To trim an underwater robot, each rear corner needs at least 1.6 N of lift from a part that surrounds a screw post; that makes 40,000 parts a year. Measured from the post's joint, the upper post is 9.6 mm across and grows to 10.9 mm at 40 mm up, and the lower one is 13.6 mm and grows slowly downward, with a 1.8 mm rib that runs sideways to the outer wall from 36 mm below the joint. The room is 26 mm wide, centred on the post, and reaches 61 mm forward, 38 mm back, 41 mm up and 90 mm down; toward the back its roof and floor curve in, to about 36 mm up and 78 mm down at the very end. The part goes on from below with the upper housing, before that is lowered on the lower one, and works down to 3 m in chlorinated water.

1.6 N means displacing over 160 cm³ in a slot 26 mm wide, so the part has to fill most of the room: 25.2 x 86 x 110 mm. After the bores and draft about 197 cm³ remain. Closed-cell foam of 0.06 g/cm³ then lifts 0.197 x 0.94 x 9.81 = 1.8 N.

It is foamed in a shut mould, which gives a closed skin and the stepped bore in one go. The upper bore is 9.4 mm at the joint and narrows upward while the post grows, so the foam grips without glue. The lower bore starts at 14.2 mm and slips over the lower post. The step between them rests just above that post's top, so the float cannot work its way down.

A 3 mm slot in the lower end straddles the rib. How much the foam gives at 3 m has to be measured, since any loss of volume is loss of lift.

The part in CadQuery (millimetres):

```python
"""Float."""

import math
import cadquery as cq

POSTS, POST_Z, TIE_Z = ((120, -88), (122, 22), (121, 100)), 110, 74  # places of the housings' screw posts, the last of which carries the float; heights of their joint and of the rib's top
FLOAT = (12.6, 42, 128, 40, 150)  # half width, front, back, bottom and top


def slope(degrees):
    return math.tan(math.radians(degrees))


def post(d, z0, z1, draft=0):
    """A round boss or hole, d across at z0 and narrowing toward z1 by the draft."""
    profile = [(0, z0), (d / 2, z0), (d / 2 - abs(z1 - z0) * slope(draft), z1), (0, z1)]
    return cq.Workplane("XZ").polyline(profile).close().revolve(360, (0, 0, 0), (0, 1, 0))


def make_float():
    """Closed-cell foam, pushed on the upper post and caught over the lower one. The posts' axis is at x = y = 0, their joint at z = 110, and the front toward -y."""
    half, y0, y1, z0, z1 = FLOAT
    section = cq.Sketch().rect(y1 - y0, 2 * half).vertices().fillet(5)
    foam = (
        cq.Workplane("YX", origin=(0, (y0 + y1) / 2 - POSTS[2][1], z1))
        .placeSketch(section)
        .extrude(z1 - z0, taper=1)
    )
    top, bottom = TIE_Z + 2, z0 - 1
    flare = 1.5 + (top - bottom) * slope(1)
    slot = (
        cq.Workplane("YZ")
        .polyline([(-1.5, top), (1.5, top), (flare, bottom), (-flare, bottom)])
        .close()
        .extrude(half + 1, both=True)
    )
    return (
        foam.cut(post(9.4, POST_Z, z1 + 1, draft=0.55))
        .cut(post(14.2, POST_Z + 0.3, z0 - 1, draft=-0.7))
        .cut(slot)
    )


result = make_float()
```
